- Link between elbow and wrist of a palletizing robot. Datum: elbow axis, x toward the wrist, y toward the motor.
- Elbow reducer: turning face at y −25, pilot 224 mm, twelve M16 on a 192 mm circle, one 10 mm dowel. Its standing flange, 295 mm across, begins at y −71; the sixteen M12 heads on it reach y −59, and the standing case, 253 mm across, y −35.
- Elbow motor, coaxial on the other side: 180 mm square, spigot 114.3, four M12 on a 200 mm circle.
- Wrist: 45 mm shaft at x 1020, between fork cheeks 122 mm apart.
- Buffers on the lower arm catch it 240 mm from the elbow when folding and 200 mm when opening; one in the fork stops it at 22° of rise.
- Five leads, up to 12 mm thick, pass from elbow to wrist. They come in from above, past a bracket on two M6, 48 mm apart about x 205; an M8 clip holds them on the motor's side at x 845.
- A rod and its bearing cap move alongside beyond y −123.
- Loads: 160 kg at the wrist, 4 kN along the link, 6.6 kN·m peak at the elbow.
- Each kilogram loads the shoulder drive. 400 needed yearly.

Weight out here costs torque at two joints, so the link is a hollow A356 sand casting, aged to T6. One core forms the beam and the way for the leads.

Depth follows the bending moment: 340 mm at the elbow's hub, 106 at the wrist's boss. Top and underside are mostly 10 mm thick, and the flanks grow from 12 to 19 mm toward the wrist. At 285 mm from the elbow, where the beam is 232 mm deep, 6.6 kN·m puts about 28 MPa on the underside even if the flanks carry nothing. Inner chamfers, mostly 13 to 20 mm, feed the corners as the metal freezes.

A 43 mm web carries the reducer on one face and the motor on the other. Twelve screws at 80 kN hold 12 × 80 × 0.15 × 0.096 = 13.8 kN·m by friction, twice the peak. Hardened washers spread each screw's load to about 170 MPa on the aluminium.

A lug, a tail and a nose meet the three buffers.

The part in FreeCAD (millimetres):

```python
"""Forearm. The origin lies on the elbow's axis, but x runs away from the wrist, whose shaft is at x -1020; z is up."""

import math
import FreeCAD as App
import Part
from FreeCAD import Vector

EDGE = 0.5  # the chamfer on turned edges, on rims and at the mouths of open holes
ZERO_KEY, ZERO_DEPTH = 8, 4
DOWN = Vector(0, 0, -1)
NEAR = Vector(0, -1, 0)
FAR = Vector(0, 1, 0)
PITCH = {3: 0.5, 4: 0.7, 5: 0.8, 6: 1, 8: 1.25, 10: 1.5, 12: 1.75, 16: 2}
CORE = {3: 2.5, 4: 3.3, 5: 4.2, 6: 5, 8: 6.8, 10: 8.5, 12: 10.2, 16: 14}
CLEAR = {3: 3.4, 4: 4.5, 5: 5.5, 6: 6.6, 8: 9, 10: 11, 12: 13.5, 16: 17.5}
DRAFT = 1.5
STOCK = 4  # on the faces of castings that are machined
TOOLING = 6.6  # holes by which a casting is screwed to its fixture


def polar(r, angle, centre=(0, 0)):
    return centre[0] + r * math.cos(math.radians(angle)), centre[1] + r * math.sin(math.radians(angle))


def circle(r, count, start=0, centre=(0, 0)):
    return [polar(r, start + 360 * k / count, centre) for k in range(count)]


def at_y(y, points):
    return [Vector(x, y, z) for x, z in points]


def corners(w, h, centre=(0, 0)):
    return [(centre[0] + i * w / 2, centre[1] + j * h / 2) for i, j in ((1, 1), (-1, 1), (-1, -1), (1, -1))]


FOREARM_LENGTH = 1020
J3_RANGE = (-20, 110)

# cycloidal reducer RV-380N, ratio 117, 3724 N m
J3_GEAR_D, J3_GEAR_HUB = 295, 224
J3_HUB_SCREWS = (16, 12, 96)
J3_DOWEL = (10, 20)
DOWEL_OUT = 6
# AC servo motor 180 mm, 400 V, 4.4 kW, 28 N m
MOTOR_SPIGOT, MOTOR_CIRCLE = 114.3, 200
WRIST_BORE = 45  # taper roller bearing 32009

HUB_PILOT = 8
J3_ZERO = -30
BUFFER_H = 18
OVERRUN = 2
J3_FACE = -25
LUG_FOOT = 10
TAIL_AT = 200
TAIL_ANGLES = (-26, -13)
HUB_R, HUB_NEAR, FOREARM_NEAR = 170, -68, -58
HUB_FAR, J3_MOTOR_Y, MOTOR_WELL = 92, 18, 270  # J3 is driven at the elbow, from the far side
J3_COUNTER = (32, 20)
TIP_R, TIP_HALF = 53, 50
FOREARM_WALL, FOREARM_SKIN, FOREARM_CORNER = 12, 10, 20  # flanks, top and underside, and the inner chamfers that feed them from hub and tip as they freeze
FOREARM_ROWS = [(-FOREARM_LENGTH, 58, -51, 51, 8), (-918, 58, -51, 68, 8), (-765, 58, -39, 93, 18), (-650, 60, -38, 110, 27), (-475, 66, -49, 135, 37), (-285, 76, -77, 155, 46),
                (-140, 84, -115, 165, 52), (0, 88, -163, 167, 54)]
FOREARM_WINDOW = ((-678, 36, 18), (-602, 44, 27))
FOREARM_PAD, PAD_HOLES = 4 - FOREARM_NEAR, [(-845, 8), (-874, -6)]
GLAND_PAD, GLAND_AT, GLAND_SCREW = (-258, -152, 168), (-205, 22), (24, -36)
FOREARM_RESTS = [(60, (-873, -46.5), 5.5), (64, (-780, -38), 2)]  # length, middle and slope of two low pads on the underside
RISE_STOP = OVERRUN - J3_RANGE[0]
LEDGE_UNDER = 2
NOSE_HALF = 44
NOSE_REACH = 98


def line(a, b):
    return Part.LineSegment(a, b).toShape()


def arc(a, b, c):
    return Part.Arc(a, b, c).toShape()


def rounded(*points):
    """The edges of a closed outline through corners (point, radius)."""
    ends = []
    for k, (here, r) in enumerate(points):
        if not r:
            ends.append((here,))
            continue
        a = (points[k - 1][0] - here).normalize()
        b = (points[(k + 1) % len(points)][0] - here).normalize()
        half = math.acos(max(-1, min(1, a.dot(b)))) / 2
        run = r / math.tan(half)
        ends.append((here + a * run, here + (a + b).normalize() * (r / math.sin(half) - r), here + b * run))
    edges = []
    for end, following in zip(ends, ends[1:] + ends[:1]):
        if len(end) == 3:
            edges.append(arc(*end))
        edges.append(line(end[-1], following[0]))
    return edges


def outline(*points):
    """An outline in the plane y 0 through corners (x, z) or (x, z, radius), counterclockwise as seen from the near side."""
    return rounded(*[(Vector(p[0], 0, p[1]), p[2] if len(p) > 2 else 0) for p in points])


def round_face(r, centre=(0, 0)):
    return Part.Circle(Vector(centre[0], 0, centre[1]), Vector(0, 1, 0), r)


def oblong(length, width, centre=(0, 0), angle=0, r=None):
    c, s = math.cos(math.radians(angle)), math.sin(math.radians(angle))
    return outline(*[(centre[0] + u * c - v * s, centre[1] + u * s + v * c, r or width / 2 - 0.5) for u, v in corners(length, width)])


def sector(r0, r1, a0, a1, r):
    """A piece of a ring between two angles, its corners rounded."""
    o, i = math.degrees(math.asin(r / (r1 - r))), math.degrees(math.asin(r / (r0 + r)))
    bends = []
    for reach, at, start, end in ((r1 - r, a0 + o, a0 - 90, a0 + o), (r1 - r, a1 - o, a1 - o, a1 + 90),
                                  (r0 + r, a1 - i, a1 + 90, a1 - i + 180), (r0 + r, a0 + i, a0 + i + 180, a0 + 270)):
        bends.append(at_y(0, [polar(r, a, polar(reach, at)) for a in (start, (start + end) / 2, end)]))
    inner, outer = at_y(0, [polar(r0, (a0 + a1) / 2), polar(r1, (a0 + a1) / 2)])
    return [arc(*bends[0]), arc(bends[0][2], outer, bends[1][0]), arc(*bends[1]), line(bends[1][2], bends[2][0]),
            arc(*bends[2]), arc(bends[2][2], inner, bends[3][0]), arc(*bends[3]), line(bends[3][2], bends[0][0])]


def narrowed(edges, by):
    """An outline drawn in evenly."""
    def inward(e, u):
        t = e.tangentAt(u)
        return Vector(-t.z, 0, t.x)

    starts = []
    for k, e in enumerate(edges):
        a, b = inward(edges[k - 1], edges[k - 1].LastParameter), inward(e, e.FirstParameter)
        starts.append(e.valueAt(e.FirstParameter) + (a + b) * (by / (1 + a.dot(b))))
    out = []
    for e, start, end in zip(edges, starts, starts[1:] + starts[:1]):
        if isinstance(e.Curve, Part.Circle):
            u = (e.FirstParameter + e.LastParameter) / 2
            out.append(arc(start, e.valueAt(u) + inward(e, u) * by, end))
        else:
            out.append(line(start, end))
    return out


def rimmed(body, levels, edge):
    """The body with its rims at these levels of y rounded."""
    return body.makeFillet(edge, [e for e in body.Edges if any(abs(e.CenterOfMass.y - y) < 1e-5 for y in levels)])


def slab(profile, start, end, edge=0, draft=DRAFT):
    """A profile drawn from the level start to the level end, narrowing by the draft, its far rim rounded. Levels are y."""
    lean = abs(end - start) * math.tan(math.radians(draft))
    if isinstance(profile, Part.Circle):
        (y0, r0), (y1, r1) = sorted([(start, profile.Radius), (end, profile.Radius - lean)])
        body = Part.makeCone(r0, r1, y1 - y0, profile.Center + Vector(0, y0, 0), Vector(0, 1, 0))
    else:
        wide = [e.translated(Vector(0, start, 0)) for e in profile]
        narrow = [e.translated(Vector(0, end, 0)) for e in narrowed(profile, lean)]
        faces = [Part.Face(Part.Wire(wide)), Part.Face(Part.Wire(narrow))]
        for a, b in zip(wide, narrow):
            a0, a1 = a.valueAt(a.FirstParameter), a.valueAt(a.LastParameter)
            b0, b1 = b.valueAt(b.FirstParameter), b.valueAt(b.LastParameter)
            if isinstance(a.Curve, Part.Circle):
                faces.append(line(a0, b0).revolve(a.Curve.Center, a.Curve.Axis, math.degrees(a.LastParameter - a.FirstParameter)))
            else:
                faces.append(Part.Face(Part.makePolygon([a0, a1, b1, b0, a0])))
        skin = Part.makeCompound(faces)
        skin.sewShape()
        shell = skin.Shells[0]
        if shell.Volume < 0:
            shell.reverse()
        body = Part.makeSolid(shell)
    return rimmed(body, [end], edge) if edge else body


def joined(body, *others):
    return body.fuse(list(others)).removeSplitter().Solids[0]


def parted(profile, start, parting, end, edges=(0, 0), draft=DRAFT):
    """A body that is widest at the mould's parting."""
    return joined(slab(profile, parting, start, edges[0], draft), slab(profile, parting, end, edges[1], draft))


def prism(profile, start, end, edge=0):
    """A straight body between two levels, both rims rounded."""
    body = Part.Face(Part.Wire(profile)).translated(Vector(0, start, 0)).extrude(Vector(0, end - start, 0))
    return rimmed(body, [start, end], edge) if edge else body


def blended(body, other, r):
    """Two bodies joined, with a fillet where they meet."""
    whole = joined(body, other)
    old = Part.makeCompound(body.Edges + other.Edges)
    seam = []
    for e in whole.Edges:
        middle = Part.Vertex(e.valueAt((e.FirstParameter + e.LastParameter) / 2))
        if middle.distToShape(old)[0] > 0.01:
            seam.append(e)
    return whole.makeFillet(r, seam)


def turned(*profile):
    """A profile of (radius, z) corners revolved about z."""
    return Part.Face(Part.Wire(outline(*profile))).revolve(Vector(0, 0, 0), Vector(0, 0, 1), 360)


def facing(shape, at, way):
    """The shape moved to a place where its z runs along way."""
    return shape.transformed(App.Placement(at, App.Rotation(Vector(0, 0, 1), way)).toMatrix())


def groove(at, way, r0, r1, depth):
    """A drafted ring that cores out a heavy place from its face."""
    lean = (depth + 6) * math.tan(math.radians(2))
    return facing(turned((r0, -6), (r1, -6), (r1 - lean, depth, 4), (r0 + lean, depth, 4)), at, way)


def seat(at, way, d, depth, lead=1):
    """What a seat takes away."""
    r = d / 2
    return [facing(turned((0, 0), (r + lead, 0), (r, lead), (r, depth), (0, depth)), at, way)]


def holes(at, way, d, depth, kind="drill", through=False, counter=None, broken=False):
    """What holes take away. Broken ones stay open, with their mouths chamfered."""
    r = d / 2
    wide = counter[0] / 2 if counter else r
    mouth = [(wide + EDGE + 1, -1), (wide, EDGE)] if broken else [(wide, -1)]
    if counter:
        mouth += [(wide, counter[1]), (r, counter[1])]
    if through:
        tool = turned((0, -1), *mouth, (r, depth + 1), (0, depth + 1))
    else:
        # blind threads and reamed holes are drilled deeper
        drilled = depth + (0 if kind == "drill" else 3 * PITCH[d] if kind == "tap" else 2)
        small = CORE[d] / 2 if kind == "tap" else r - 0.1 if kind == "ream" else r
        rest = [(r, depth), (small, depth), (small, drilled)] if small < r else [(r, drilled)]
        tool = turned((0, -1), *mouth, *rest, (0, drilled + small * math.tan(math.radians(20))))
    return [facing(tool, p, way) for p in at]


def zero_slot(y, way, r0, r1, angle):
    start, end = [p - way for p in at_y(y, [polar(r, angle) for r in (r1, r0)])]
    along = (end - start).normalize() * (ZERO_KEY / 2)
    across = along.cross(way)
    edges = [line(start + across, end + across), arc(end + across, end + along, end - across),
             line(end - across, start - across), arc(start - across, start - along, start + across)]
    return [Part.Face(Part.Wire(edges)).extrude(way * (ZERO_DEPTH + 1))]


def eased(rows, count):
    """Rows at even steps along x, on curves that pass through the given ones without overshoot."""
    rates = [[(v - u) / (b[0] - a[0]) for u, v in zip(a, b)] for a, b in zip(rows, rows[1:])]
    slopes = [rates[0], *([2 * p * q / (p + q) if p * q > 0 else 0 for p, q in zip(a, b)] for a, b in zip(rates, rates[1:])), rates[-1]]
    out = []
    for i in range(count):
        x = rows[0][0] + (rows[-1][0] - rows[0][0]) * i / (count - 1)
        k = min(sum(r[0] <= x for r in rows), len(rows) - 1) - 1
        h = rows[k + 1][0] - rows[k][0]
        t = (x - rows[k][0]) / h
        out.append([(1 + 2 * t) * (1 - t) ** 2 * a + t * (1 - t) ** 2 * h * p + t * t * (3 - 2 * t) * b + t * t * (t - 1) * h * q for a, b, p, q in zip(rows[k], rows[k + 1], slopes[k], slopes[k + 1])])
    return out


def eight_sided(x, y0, y1, z0, z1, parting, cuts, r):
    """A section across x with drafted top and bottom. cuts: (width, height) of the chamfers near-low, far-low, far-high, near-high."""
    lean = lambda y: abs(y - parting) * math.tan(math.radians(DRAFT))
    (a, b), (c, d), (e, f), (g, h) = cuts
    points = [(y0, z0 + b, r), (y0 + a, z0 + lean(y0 + a), r), (parting, z0, 0), (y1 - c, z0 + lean(y1 - c), r), (y1, z0 + d, r),
              (y1, z1 - f, r), (y1 - e, z1 - lean(y1 - e), r), (parting, z1, 0), (y0 + g, z1 - lean(y0 + g), r), (y0, z1 - h, r)]
    return Part.Wire(rounded(*[(Vector(x, y, z), radius) for y, z, radius in points]))


def forearm_window():
    (x0, z0, r0), (x1, z1, r1) = FOREARM_WINDOW
    return outline((x0 - r0, z0 - r0 - 1, r0 - 4), (x1 + r1, z1 - r1 + 1, r1 - 1), (x1 + r1, z1 + r1 + 5, r1 - 1), (x0 - r0, z0 + r0 - 4, r0 - 4))


def lug_sole():
    """The lug's sole runs on ahead of it. Its rim is rounder than its corners."""
    at, start, end = (-259, LUG_FOOT + 5), FOREARM_NEAR + 4, -92
    body = slab(oblong(34, 11, at, r=2), start, end)
    try:
        sole = rimmed(body, [end], 1.5)
        if sole.isValid():
            return sole
    except Exception:
        pass
    return body.common(slab(outline(*corners(34, 11, at)), start, end, 1.5))


def forearm_outside():
    tip = (-FOREARM_LENGTH, 0)
    sections = [eight_sided(x, FOREARM_NEAR, y1, z0, z1, 0, ((6 + c * 0.3, c), (7, 8 + c * 0.2), (7, 8), (7, 8)), 6) for x, y1, z0, z1, c in eased(FOREARM_ROWS, 20)]
    body = Part.makeLoft(sections, True, False, False, 8)
    lug = slab(outline((-264, LUG_FOOT - 1, 5), (-172, LUG_FOOT - 1, 5), (-170, 29, 5), (-184, 35, 8), (-186, 88, 5), (-204, 84, 8), (-264, 27, 8)), FOREARM_NEAR + 4, -93, 3, 2)
    body = blended(body, lug, 5)
    body = joined(body, lug_sole())
    for s in (-1, 1):
        body = blended(body, slab(oblong(66, 36, (-859.5, 1), 26), s * (FOREARM_PAD - 10), s * FOREARM_PAD, 1.5, 10), 2.5)
    scoop = outline((-1100, -80), (-962, -80), (-952, -14, 60), (-800, 68, 700), (-560, 140), (-560, 200), (-1100, 200))  # the flanks step back for the wrist's fork
    for s in (-1, 1):
        body = body.cut(slab(scoop, s * 72, s * (TIP_HALF - 1), 0, 12))
    body = joined(body, parted(round_face(TIP_R, tip), -TIP_HALF, 0, TIP_HALF, (2, 2)))
    nose = outline((0, LEDGE_UNDER - BUFFER_H), (-NOSE_REACH, LEDGE_UNDER - BUFFER_H, 3), (-NOSE_REACH, -27, 5), polar(TIP_R - 2, 250))
    nose = parted(nose, -NOSE_HALF, 0, NOSE_HALF, (0, 0), 1)
    nose.rotate(Vector(0, 0, 0), Vector(0, 1, 0), -RISE_STOP)
    nose.translate(Vector(-FOREARM_LENGTH, 0, 0))
    body = joined(body, nose)
    hub = parted(round_face(HUB_R), HUB_NEAR, 0, HUB_FAR, (6, 8))
    hub.rotate(Vector(0, 0, 0), Vector(0, 1, 0), -130)  # its seam lies inside the beam
    body = joined(body, hub)
    body = joined(body, slab(sector(HUB_R - 14, HUB_R + 8, 118, 162, 9), FOREARM_NEAR + 1, FOREARM_NEAR - 6, 0, 50))
    body = body.cut(slab(outline((-230, 31, 3), (-198, 30, 3), (-197, 66, 3)), -94, FOREARM_NEAR - 6, 0, 3))
    body = joined(body, *[parted(oblong(length, 10, at, slope, 4), -22, 0, 22, (3, 3)) for length, at, slope in FOREARM_RESTS])
    body = joined(body, slab(oblong(GLAND_PAD[1] - GLAND_PAD[0], 30, (GLAND_AT[0], GLAND_PAD[2] + STOCK - 15), r=12), 0, -50, 10))
    return joined(body, parted(sector(HUB_R - 8, TAIL_AT + 20, *TAIL_ANGLES, 5), -93, 0, 6, (3, 3), 1))


def forearm_rooms():
    """The hollow of the beam, the motor's well and the ways of the cables; the window in each flank."""
    def section(x, y1, z0, z1, c):
        more = 7 * min(1, max(0, (-520 - x) / 150))  # the flanks thicken toward the wrist, where they step back
        flank, corner = FOREARM_WALL + more, FOREARM_CORNER - more
        cuts = ((corner - 3 + c * 0.25, FOREARM_CORNER - 3 + c * 0.85), *[(corner, corner)] * 3)
        return eight_sided(x, FOREARM_NEAR + flank, y1 - flank, z0 + FOREARM_SKIN, min(z1 - FOREARM_SKIN, 147), 0, cuts, 6)

    beam = Part.makeLoft([section(*row) for row in eased(FOREARM_ROWS, 20) if -830 < row[0] < -80], True, False, False, 8)
    hollow = joined(beam, prism(outline((-984, -37, 12), (-780, -22), (-780, 62), (-984, 42, 12)), 18 - TIP_HALF, TIP_HALF - 18, 6))
    hollow = hollow.cut(Part.makeCylinder(HUB_R - 4, J3_MOTOR_Y + 14 - HUB_NEAR, Vector(0, HUB_NEAR, 0), FAR))
    window = prism(forearm_window(), -75, 75)
    cable_hole = Part.makeCylinder(19, GLAND_PAD[2] + 2 - 120, Vector(GLAND_AT[0] - 10, GLAND_AT[1] + 5, 120))
    input_hole = Part.makeCylinder(MOTOR_SPIGOT / 2 - STOCK, J3_MOTOR_Y + 6 - HUB_NEAR, Vector(0, HUB_NEAR, 0), FAR)
    well = slab(round_face(MOTOR_WELL / 2 + 3), HUB_FAR + 2, J3_MOTOR_Y + 3, 0, DRAFT)
    recess = slab(round_face(J3_GEAR_D / 2 + 5), HUB_NEAR - 2, J3_FACE - HUB_PILOT, 0, 3)
    relief = groove(Vector(0, J3_FACE - HUB_PILOT, 0), FAR, 119, J3_GEAR_D / 2 + 3, 18)
    return hollow, window, cable_hole, input_hole, well, recess, relief


def forearm_casting():
    body = forearm_outside()
    for room in forearm_rooms():
        body = body.cut(room)
    return body.removeSplitter()


_, HUB_COUNT, HUB_SCREW_R = J3_HUB_SCREWS
FOREARM = {
    "motor seat": seat(Vector(0, J3_MOTOR_Y + 4, 0), NEAR, 236, 4, 1 + EDGE),
    "J3 seat": seat(Vector(0, J3_FACE - HUB_PILOT, 0), FAR, J3_GEAR_HUB, HUB_PILOT),
    "J3 spigot": seat(Vector(0, J3_MOTOR_Y, 0), NEAR, MOTOR_SPIGOT, J3_MOTOR_Y - J3_FACE),
    "wrist shaft": seat(Vector(-FOREARM_LENGTH, -TIP_HALF, 0), FAR, WRIST_BORE, 2 * TIP_HALF),
    "J3 screws": holes(at_y(J3_MOTOR_Y, circle(HUB_SCREW_R, HUB_COUNT)), NEAR, CLEAR[16], J3_MOTOR_Y - J3_FACE, through=True, counter=J3_COUNTER, broken=True),
    "J3 dowel": holes(at_y(J3_FACE, [polar(HUB_SCREW_R, 180 / HUB_COUNT)]), FAR, J3_DOWEL[0], J3_DOWEL[1] - DOWEL_OUT, "ream"),
    "J3 motor": holes(at_y(J3_MOTOR_Y, circle(MOTOR_CIRCLE / 2, 4, 45)), NEAR, 12, 22, "tap"),
    "near pad": holes(at_y(-FOREARM_PAD, PAD_HOLES), FAR, 8, 34, through=True, broken=True),
    "far pad": holes(at_y(FOREARM_PAD, PAD_HOLES), NEAR, 8, 34, "tap", True, broken=True),
    "tooling": holes(at_y(J3_FACE - HUB_PILOT, circle(128, 4, 0)), FAR, TOOLING, J3_MOTOR_Y - J3_FACE + HUB_PILOT + 6, through=True),
    "bracket": holes([Vector(GLAND_AT[0] + s * GLAND_SCREW[0], GLAND_SCREW[1], GLAND_PAD[2]) for s in (-1, 1)], DOWN, 6, 12, "tap"),
    "J3 zero": zero_slot(HUB_NEAR, FAR, J3_GEAR_D / 2, HUB_R + 6, 90 + J3_ZERO),
}

gland_length = GLAND_PAD[1] - GLAND_PAD[0] + 4
result = forearm_casting().cut(Part.makeBox(gland_length, 60, 10, Vector(GLAND_AT[0] - gland_length / 2, -25 - 30, GLAND_PAD[2])))
for tools in FOREARM.values():
    result = result.cut(tools)

Part.show(result)
```
